- Covers the adjusting screw of a piezo stage after it has been set, so that nobody turns it by mistake.
- Datum: middle of the stage's top face at its back edge, mm.
- Stage's top: 50.8 wide, 12.2 deep. The M6 screw sits 6.6 from the back edge and ends 1.3 below the face.
- Threads in the top: two M3 at x ±14, 6 from the back edge, 5 deep at full thread.
- Above: a moving block's underside, 7.05 over the face, which travels with the stage.
- Behind: the slide that carries the stage, flush with the back edge.
- No load but handling; wiped with isopropanol.
- 60 a year.

The cap has only to hide one screw and stay under the block above it. A plain bar of 6061-T6 does that: milled, drilled and anodised pale.

It is 6.35 thick, which leaves 0.7 to the block. That is enough, since the two travel together. The M3 heads are sunk 3.1 so that they stay below the top; an 8 long screw then enters the stage by 8 - 3.25 = 4.75, inside the 5 of full thread.

At 38.1 wide it has 5 from each screw's axis to the end, and 2 of wall outside the 6 mm counterbores. The depth of 12 keeps it 0.2 behind the stage's front face, so it can't stand in the way of a payload. The adjusting screw ends below the face, so the underside stays flat and needs no pocket.

The model, in CadQuery:

```python
"""End cap."""

import cadquery as cq

M3_CLEAR = 3.4
M3_SINK = (6, 3.1)
CAP_W, CAP_L, CAP_T = 38.1, 6.35, 12
CAP_SCREW_X = 14
CAP_SCREW_DEPTH = CAP_T / 2
SIDES = (-1, 1)


def on_end(y):
    """Workplane (z, x) on the upper end of a piece that lies on its back."""
    return cq.Workplane("ZX", origin=(0, y, 0))


cap = (
    cq.Workplane("XY")
    .box(CAP_W, CAP_L, CAP_T, centered=(True, False, False))
    .copyWorkplane(on_end(CAP_L))
    .pushPoints([(CAP_SCREW_DEPTH, s * CAP_SCREW_X) for s in SIDES])
    .cboreHole(M3_CLEAR, *M3_SINK)
)

result = cap
```
